- Couples the angle sensor of a model servo to its output gear, without play between them.
- The brass gear has a blind pocket on its axis, open downward: 5.2 x 3.3 mm with 1.1 mm corner radii, 2.0 mm deep. The key stays in it.
- The sensor's plastic shaft is 3.0 mm across. It has two flats, 1.5 mm apart and 2.0 mm long, and reaches 1.8 mm into the pocket.
- At assembly the gear is lowered blind onto the shaft. It must come off again for service.
- Turns 90 degrees each way; the only torque is the sensor's friction.
- Greasy surroundings, -10 to 50 °C.
- 30,000 needed yearly.

Any play here would show up as an error of the horn's angle, so the key has to be tight on both sides and still give a little. Unfilled nylon, PA6, does that, and a part this small moulds cheaply.

The outside is 0.06 mm larger than the pocket and presses in. The oblong shape carries the torque, and a 0.3 mm chamfer round the top leads it in.

The slot is moulded 1.53 mm wide, more than the flats' 1.5, because the press in the gear closes it by 0.06. Between pocket and flats there is 3.3 - 1.5 = 1.8 mm for two walls of 0.915, so they are squeezed by 0.03 mm, a light grip. A slot moulded at 1.47 would have walls of 0.945, squeezed by 0.09 mm: too tight for a gear that is lowered on blind and must come off again. The slot is 3.1 mm long, which leaves the round sides of the shaft free. Its lower mouth is chamfered because the shaft enters unseen. One end of the key is cut flat, 0.4 mm short of the pocket's end, so that the gate's stub has somewhere to go and needs no trimming.

The model, in build123d:

```python
"""Potentiometer key."""

from build123d import *

WALL = 1.0
FIT = 0.05  # play at the round sides of the shaft, a side
LEAD_IN = 0.3
KEY = (5.2, 3.3, 2.0)
KEY_R = 1.1
KEY_FLAT = 0.4  # room for the gate's vestige
KEY_PRESS = 0.06  # in the gear
KEY_GRIP = 0.03  # on the potentiometer's flats, so that the angle is read without play; the slot is moulded wider by KEY_PRESS, since the gear closes it by as much
POT_SHAFT = (3.0, 9.6)
POT_FLATS = (1.5, 2.0)  # across, length
UP = (Align.CENTER, Align.CENTER, Align.MIN)

with BuildPart() as key:
    with BuildSketch():
        RectangleRounded(KEY[0] + KEY_PRESS, KEY[1] + KEY_PRESS, KEY_R + KEY_PRESS / 2)
        with Locations((KEY_FLAT - KEY[0] / 2, 0)):
            Rectangle(WALL, KEY[1], align=(Align.MAX, Align.CENTER), mode=Mode.SUBTRACT)
    extrude(amount=KEY[2])
    chamfer(key.edges().group_by(Axis.Z)[-1], LEAD_IN)
    Box(POT_SHAFT[0] + 2 * FIT, POT_FLATS[0] + KEY_PRESS - KEY_GRIP, KEY[2], align=UP, mode=Mode.SUBTRACT)
    chamfer(key.faces().sort_by(Axis.Z)[0].inner_wires()[0].edges(), LEAD_IN)

result = key.part
```
